This part holds the coils and pins of an RJ45 jack; 2,000,000 a year. Datum: front (x), middle (y), top (z); main board at z 13.6.

Coils: two transformers, 3.8 across, 2 high; two chokes, 3.4 across, 1.4 high; 1,500 V from the board pins.

Pins, 0.45 square, pressed in from z 7.2 and soldered: ten places every 1.27 from y −5.715, alternately x 19.69 and 17.15, the outer two empty; six more at x 12.6, 13.9, 15.2, y ±5.6, ending at z 9.4.

Housing, entered from behind: bay from x 11.4, y ±6.8, 0.5° draft, z to 12.3. Its 1 mm face is open behind x 16.8, except for tongues reaching x 19.34 ahead of the rear pins, 1.2 wide (0.75 at y −5.715). Windows at x 16.2–18.13, z 7–8.9 must hold it against 6 N rearwards.

A ground spring needs x over 19, y 5.2–6.2, up to z 10.7. The shield's rear wall is at x 21.1.

Soldered pins would loosen in PA6, so the box is PPS-GF40. Nests and pin holes all run along z, which a two-plate mould can pull.

Each choke lies on its transformer in a 4 × 4 nest, 4.1 deep, and about 0.7 of solid wall parts the nests from the board pins. A slot between the two pin rows takes out a thick lump.

The holes are 0.39 square for the first 2.4, so that they grip the 0.45 pins, with a funnel at each used one. Beyond that, the board pins' holes open to 0.47 and only guide.

Rails along the sides follow the bay's draft with 0.02 of play. Each carries a ramped hook, 0.4 proud, that snaps into a window. At 3 N each, the hooks' roots see little over 1 MPa.

The face towards the main board is toothed to fit between the housing's tongues with 0.13 of room. One rear corner is cut away for the ground spring.

The model, in CadQuery:

```python
"""Coil box."""

from math import radians, tan
import cadquery as cq

LENGTH, WIDTH, FACE = 21.3, 16, 13.3  # over the shield; FACE is the height of the board face
DRAFT, PLAY, SNUG = 0.5, 0.05, 0.02
FIT = 0.13  # room between two mouldings
GRIP = 0.06
POST_X = 10.8
PIN = 0.45
PIN_PITCH = 2.54
PIN_ROWS = (POST_X + 6.35, POST_X + 6.35 + PIN_PITCH)
PIN_HOLES = [(PIN_ROWS[(i + 1) % 2], (i - 4.5) * PIN_PITCH / 2) for i in range(10)]
PINS = PIN_HOLES[1:9]  # the outer two holes stay empty
SHEET = 0.2
SIDE = WIDTH / 2
BODY_END = LENGTH - SHEET - 0.15  # the shield's rear wall can be pressed past its latch
TOOTH_X, TOOTH_W, LAST_TOOTH_W = [x - PIN / 2 - FIT for x in PIN_ROWS], 1.2, 0.75
BAY_X = 11.4
BAY_Y = 6.8
BAY_Z = 12.3
INSIDE_R = 0.3
BOX_Y, BOX_TOP, BOX_LEAD_IN = BAY_Y - FIT, BAY_Z - FIT, 0.3
RIM_Z, GRIP_Z, NEST_Z, NEST, NEST_R, CORING, FUNNEL = 7.2, 9.6, 11.3, 4, 0.8, 1, 0.12
RAIL_X, RAIL_H, HOOK_X, HOOK = 12.6, 1.5, (16.4, 17.7, 18), 0.4  # rails centre the box in the bay, and their hooks snap into its walls
LINK_Y, LINK_XS = 5.6, (12.6, 13.9, 15.2)  # 1.5 from the chip-side pins, for isolation
LINKS = [(x, side * LINK_Y) for side in (-1, 1) for x in LINK_XS]  # the pair, then the centre tap; transmit side first
COIL_X = 14.2
COIL_Y = 2.45
LEAF_W = 1
LEAF_T = 0.3
LEAF_BACK = 19
LEAF_AT = (LEAF_BACK + LEAF_T / 2, 5.7)


def rise(start, x, angle):
    """The point at x on a line that leaves the start at this angle."""
    return x, start[1] + (x - start[0]) * tan(radians(angle))


def level(z):
    """A horizontal workplane at this height."""
    return cq.Workplane("XY", origin=(0, 0, z))


def span(z, a, b):
    """A rectangle from one corner to the other, at this height."""
    return level(z).center((a[0] + b[0]) / 2, (a[1] + b[1]) / 2).rect(abs(b[0] - a[0]), abs(b[1] - a[1]))


def rounded(width, height, radius):
    """A rectangle with rounded corners."""
    return cq.Sketch().rect(width, height).vertices().fillet(radius)


def teeth(play):
    """The toothed seam round the pins, on the coil box's side of it."""
    height = FACE - BOX_TOP
    seam = span(BOX_TOP, (TOOTH_X[0] + play, -BAY_Y + play), (BODY_END, BAY_Y - play)).extrude(height)
    for k, (_, y) in enumerate(PIN_HOLES[::2]):
        end = TOOTH_X[1] + play
        half_width = (TOOTH_W if k else LAST_TOOTH_W) / 2 + play
        seam = seam.cut(span(BOX_TOP, (end - 2 * PIN_PITCH, y - half_width), (end, y + half_width)).extrude(height))
    return seam


def box_cores():
    """All that is cored from the rim: a closed nest for each channel's coils, a slot between the pin rows, the ground link's corner and the pin holes."""
    depth = NEST_Z - RIM_Z
    flare = depth * tan(radians(DRAFT))  # the cores are wider by this at the rim, on each side
    nests = (
        level(RIM_Z)
        .pushPoints([(COIL_X, -COIL_Y), (COIL_X, COIL_Y)])
        .placeSketch(rounded(NEST + 2 * flare, NEST + 2 * flare, NEST_R + flare))
        .extrude(depth, taper=DRAFT)
    )
    slot = (
        level(RIM_Z)
        .center(sum(PIN_ROWS) / 2, 0)
        .placeSketch(rounded(CORING + 2 * flare, 2 * PINS[7][1] + 2 * flare, INSIDE_R + flare))
        .extrude(depth, taper=DRAFT)
    )
    corner = span(
        RIM_Z,
        (LEAF_BACK - PLAY - flare, LEAF_AT[1] - LEAF_W / 2 - PLAY - flare),
        (LENGTH + flare, SIDE + flare),
    ).extrude(depth, taper=DRAFT)
    holes = level(RIM_Z).pushPoints(PIN_HOLES + LINKS).rect(PIN - GRIP, PIN - GRIP).extrude(GRIP_Z - RIM_Z)
    funnels = (
        level(RIM_Z)
        .pushPoints(PINS + LINKS)
        .rect(PIN - GRIP + 2 * FUNNEL, PIN - GRIP + 2 * FUNNEL)
        .extrude(2 * FUNNEL, taper=30)
    )
    return nests.union(slot).union(corner).union(holes).union(funnels)


rail = [rise((BAY_X, BAY_Y - SNUG), x, DRAFT) for x in (RAIL_X, *HOOK_X)]

box = (
    level(RIM_Z)
    .polyline([
        (BAY_X, -BOX_Y + BOX_LEAD_IN),
        (BAY_X + BOX_LEAD_IN, -BOX_Y),
        (BODY_END, -BOX_Y),
        (BODY_END, BOX_Y),
        (BAY_X + BOX_LEAD_IN, BOX_Y),
        (BAY_X, BOX_Y - BOX_LEAD_IN),
    ])
    .close()
    .extrude(FACE - RIM_Z, taper=DRAFT)
)
box = box.cut(span(BOX_TOP, (0, -SIDE), (LENGTH, SIDE)).extrude(FACE - BOX_TOP).cut(teeth(FIT)))

half = [(BAY_X + BOX_LEAD_IN, BOX_Y), *rail[:2], *[(x, y + HOOK) for x, y in rail[2:]]]
box = box.union(level(RIM_Z).polyline([(x, -y) for x, y in half] + half[::-1]).close().extrude(RAIL_H))

box = box.cut(box_cores())

# above their grip the pins are only guided
box = box.cut(level(GRIP_Z).pushPoints(PIN_HOLES).rect(PIN + SNUG, PIN + SNUG).extrude(FACE - GRIP_Z))

result = box
```
